- Closes the top of a robot's chest panel, in front of the neck. It is bonded to the panel.
- Datum: the neck's axis and the floor; the front is −y.
- The panel ends at z 826 with a 3 mm wall. Its outline there, as half width and y: (38, −112), (47, −104), (60, −103), (68, −92), then straight back to y −0.15. Below that its front leans forward, by 1.3 mm in the first 5 mm.
- A matching rear piece meets it at y = 0.
- The chest's side shells stand 0.3 mm off its flanks, up to z 852.
- The neck post, 32 mm across, turns in the middle. Its socket, 40 across, reaches z 854; the fixed cup round that, 84 across, reaches z 838.
- The chin swings down to z 914.
- In plain sight; no load. Ten a year.

At ten a year this is a printed part. I choose resin, because a small piece with a sharp brow and a thin lip comes out clean and needs little sanding before paint.

From the panel's outline the front first steps out by 4 mm, up to z 830, as a brow over the seam. Then it slopes back to y −84 at z 860. The roof is 3 mm thick, so its underside stays 3 mm above the turning socket, and the chin has over 50 mm of air. A half-round cut of 18 mm radius leaves 2 mm round the neck post.

For the bond, a lip 1.7 mm thick reaches 5 mm down into the panel, with 0.3 mm for glue at the sides. The panel's front leans and the lip hangs straight, so there the gap widens to 1.7 mm at the lip's end; thickened epoxy fills it. The lip places the top only roughly: it can shift 0.3 mm to either side, which is the whole gap to the side shells, and nothing keeps it from sliding back. So it is bonded with its rear edge and the panel's on a flat table, and with a straight bar clamped along each flank of both. A thicker band above the seam ties the lip to the wall. The rear edge stops 0.15 mm short of y = 0, half the gap to the rear piece.

CAD program (build123d, mm):

```python
"""Panel top. Closes the chest panel, with a lip that goes into it."""

from functools import cache
from build123d import *

POST_D = 100
WALL = 3
COVER_GAP = 0.3
PANEL_W = 68
PANEL_PLAN = ((38, 0), (47, 8), (60, 9), (PANEL_W, 20))  # half width, distance behind the front
PANEL_LEVELS = ((486, 115), (498, 127), (769, 127), (826, 112), (830, 116), (860, 84))  # z, depth of the front
TOP_SEAM, TOP_LIP = 826, (2, 5)  # where the top is bonded on: height; its lip's thickness with the glue gap, which is also the band's height, and the lip's depth
PANEL_WINDOW = (86, 584, 790)
NECK_D = 32
CUT, KEEP = Mode.SUBTRACT, Mode.INTERSECT


def polygon(points, plane=Plane.XY):
    turn = sum(a[0] * b[1] - a[1] * b[0] for a, b in zip(points, [*points[1:], points[0]]))
    with BuildSketch(plane) as sketch:
        Polygon(*(points if turn > 0 else points[::-1]), align=None)
    return sketch.sketch


def both_sides(half):
    """A symmetric outline from its right half."""
    return [*half, *((-x, z) for x, z in half[::-1] if x)]


def half_section(contour):
    """The sketch of a turned piece from its (radius, z) corners; a third number is the radius of an arc to that corner."""
    with BuildSketch(Plane.XZ) as sketch:
        with BuildLine():
            for a, b in zip(contour, [*contour[1:], contour[0]]):
                RadiusArc(a[:2], b[:2], b[2]) if len(b) > 2 else Line(a[:2], b[:2])
        make_face()
    return sketch.sketch


@cache
def spun(*contour):
    with BuildPart() as body:
        revolve(half_section(contour), Axis.Z)
    return body.part


def peg(d, z0, z1):
    return spun((0, z0), (d / 2, z0), (d / 2, z1), (0, z1))


def slab(x, y, z):
    """A box between two values on each axis."""
    x, y, z = sorted(x), sorted(y), sorted(z)
    return Solid.make_box(x[1] - x[0], y[1] - y[0], z[1] - z[0], Plane((x[0], y[0], z[0])))


def spine_outline(z, depth, wall, back):
    front = [(x - wall * (k + 1) / len(PANEL_PLAN), behind - depth + wall * 1.15) for k, (x, behind) in enumerate(PANEL_PLAN)]
    return polygon(both_sides([*front, (PANEL_W - wall, back)]), Plane.XY.offset(z))


@cache
def spine(levels, wall=0.0):
    """The upright box in the middle of the chest, from its front to a little behind y = 0."""
    ends = {0: wall, len(levels) - 1: -wall}
    with BuildPart() as body:
        loft([spine_outline(z + ends.get(k, 0), depth, wall, 10 + wall) for k, (z, depth) in enumerate(levels)], ruled=True)
    return body.part


def spine_shell(levels, z0=400, z1=TOP_SEAM):
    with BuildPart() as shell:
        add(spine(levels))
        add(spine(levels, WALL), mode=CUT)
        add(slab((-100, 100), (-150, -COVER_GAP / 2), (z0, z1)), mode=KEEP)
        add(slab((-100, 100), (-PANEL_WINDOW[0], 20), PANEL_WINDOW[1:]), mode=CUT)
        add([peg(NECK_D + 4, 840, 900), peg(POST_D + 4, 470, 520)], mode=CUT)
    return shell.part


levels = PANEL_LEVELS

(thick, deep), depth = TOP_LIP, dict(levels)[TOP_SEAM]
with BuildPart() as top:
    add(spine_shell(levels, TOP_SEAM, 900))
    for wall, high in ((1.5, thick), (WALL + COVER_GAP, -deep)):
        extrude(spine_outline(TOP_SEAM, depth, wall, -2) - spine_outline(TOP_SEAM, depth, WALL + thick, 0), high, dir=(0, 0, 1))

result = top.part
```
